- Ends the stroke of a spring-driven blade carriage in a hand tool.
- Datum: a flat, upright aluminium wall. The carriage's stopping face should come to rest 2.0 mm in front of it.
- That face is 4.8 mm high and 4.1 mm wide. The wall is 4.9 mm high there, 3.4 mm of it flat between rounded edges, and wider than the carriage.
- The carriage arrives with up to 8 mJ, once per cut, for 40,000 cuts or more.
- It may run on by at most 0.9 mm before it strikes a lever.
- Dry, with glass dust about.
- 20,000 a year.

A steel stop would ring and throw the carriage back, so this is a block of NBR rubber glued to the wall. It is cut from 2 mm sheet, which sets the resting place without any machining.

The face is 3.2 mm high and 4 mm wide, with 0.5 mm corner radii. It fits on the wall and lies almost wholly behind the carriage's face. The squeeze is estimated at 0.5 mm, which leaves 0.4 mm before the lever. Stopping 8 mJ in 0.5 mm takes a mean force of 16 N, or 1.3 MPa on 12.6 mm². The squeeze and the life of the glue are to be tested.

The part in CadQuery (millimetres):

```python
"""Bumper, drawn lying on its glued face: x is its height on the wall, z leads away from the wall."""

import cadquery as cq

BUMPER = (3.2, 4, 2, 0.5)


def block(length, width, height, r):
    return (
        cq.Workplane("XY")
        .box(length, width, height, centered=(True, True, False))
        .edges("|Z")
        .fillet(r)
    )


result = block(*BUMPER)
```
